A latch's flange is fixed to the outside of a tool box door, and water must not get behind it. Design what seals the two, 12,000 a year.

Coordinates are from the handle shaft's axis, y up. The flange has five sides: corners at (±61.5, 40) and (±61.5, -58.8) with 14 mm radius, and a point at (0, -87.5) with 10 mm radius. The door's opening is a 99 x 75 rectangle round (0, -11.5) with 11.5 mm corners, joined by straight tangents to a 38 mm circle round (0, -62).

Four rivets, at (±50, 31) and (±50, -53.5), each pass through a steel washer 12 across and 1.6 thick. The washers set the gap between flange and door. The door is powder coated. Rain, wheel spray and salt reach the edge.

With the gap held at 1.6 mm by the washers, the seal has to be soft enough for four rivets to close it and still fill the coat's texture. Closed-cell EPDM foam does both and takes up hardly any water.

I make it 2.4 mm thick when free, so it is squeezed by a third. The washers stop it there, however hard the rivets pull.

The outline follows the flange and the inside follows the door's opening, so the whole overlap seals. Each rivet gets a 12 mm hole in which its washer sits, ringed by foam.

The narrowest webs, beside those holes, are 2.4 mm. That is wide enough to cut cleanly from sheet on a steel-rule die and to handle in one piece.

The model, in OpenSCAD:

```openscad
// Pan gasket.

$fn = 96;

FLANGE_W = 123;
FLANGE_TOP = 40;
FLANGE_POINT = -87.5;
FLANGE_SLANT = 25;
FLANGE_R = 14;
POINT_R = 10;
RECESS_W = 92;
RECESS_H = 68;
RECESS_Y = -11.5;
RECESS_R = 8;
PAN_RIVETS = [for (x = [-50, 50], y = [31, -53.5]) [x, y]];
GASKET_T = 2.4;
SPACER_D = 12;
// the door's cut-out round recess and lock
CUTOUT_PLAY = 3.5;
CUTOUT_R = 19;
LOCK_Y = -62;

// Five-sided, with a hole at each rivet.
module latch_cutout(hole) {
    corner_x = RECESS_W / 2 - RECESS_R;
    corner_y = RECESS_H / 2 - RECESS_R;
    hull() {
        for (x = [-corner_x, corner_x], y = [-corner_y, corner_y])
            translate([x, RECESS_Y + y]) circle(r = RECESS_R + CUTOUT_PLAY);
        translate([0, LOCK_Y]) circle(r = CUTOUT_R);
    }
    for (p = PAN_RIVETS)
        translate(p) circle(d = hole);
}

// Height of the centre of a circle at x that touches the slanted edge.
function slant_y(x, r) = FLANGE_POINT + x * tan(FLANGE_SLANT) + r / cos(FLANGE_SLANT);

module flange() {
    corner_x = FLANGE_W / 2 - FLANGE_R;
    hull() {
        for (x = [-corner_x, corner_x], y = [slant_y(corner_x, FLANGE_R), FLANGE_TOP - FLANGE_R])
            translate([x, y]) circle(r = FLANGE_R);
        translate([0, slant_y(0, POINT_R)]) circle(r = POINT_R);
    }
}

translate([0, 0, -GASKET_T])
    linear_extrude(GASKET_T)
        difference() {
            flange();
            latch_cutout(SPACER_D);
        }
```
